A pump head has a water inlet at both ends, and the customer uses one. Close the other so that it can be opened again if the hose moves to that side.

The port is tapped G1/2, 14 mm deep, in a spot face 32 mm across. A bonded sealing washer, 21.5 x 28.6 x 2.5 mm, goes between. The pressure is only that of a tank standing above the pump. The water is up to 85 °C with detergent, and there is spray outside. The mechanic already has a 27 mm spanner out for the valve plugs next to it. 5,000 a year.

With hardly any pressure behind it, the plug only has to squeeze its washer and come out again after years in the wet. It is turned from hexagon bar in free-cutting brass C360 and nickel-plated.

The hexagon is 27 mm, to suit the spanner already in use, and 8.5 mm high. The bar's own flats serve as they are; only the outer corners are chamfered.

The shank is 13.5 mm long. Less the washer's 2.5 mm, it enters the port by 11 mm, so it can't reach the end of the 14 mm thread before the washer is tight. Under the head the thread is relieved to 18.4 mm for a length of 2.7 mm. The threading tool runs out there, and the washer sits flat against the head.

The part in CadQuery (millimetres):

```python
"""Inlet port plug."""

import math

import cadquery as cq

G12 = (20.96, 1.814, 19)
IN_PLUG = (G12, 27, 8.5, 13.5)


def profile(*points):
    """A half section through (radius, height) points."""
    return cq.Workplane("XZ").polyline(points).close()


def port_shank(thread, length):
    """A thread with its relief and lead: (radius, z)."""
    d, pitch, _ = thread
    neck, relief = d / 2 - 0.7 * pitch, round(1.5 * pitch, 1)
    return [(neck, 0), (neck, -relief), (d / 2, -relief), (d / 2, 0.7 * pitch - length), (neck, -length)]


def make_port_plug(thread, flats, height, length):
    corner = flats * 0.58
    envelope = profile(
        (0, 0), (corner, 0), (corner, height - flats / 20), (flats / 2, height), (0, height)
    ).revolve(360, (0, 0, 0), (0, 1, 0))
    shank = profile((0, 0), *port_shank(thread, length), (0, -length)).revolve(360, (0, 0, 0), (0, 1, 0))
    return (
        cq.Workplane("XY")
        .polygon(6, flats / math.cos(math.pi / 6))
        .extrude(height)
        .intersect(envelope)
        .union(shank)
    )


result = make_port_plug(*IN_PLUG)
```
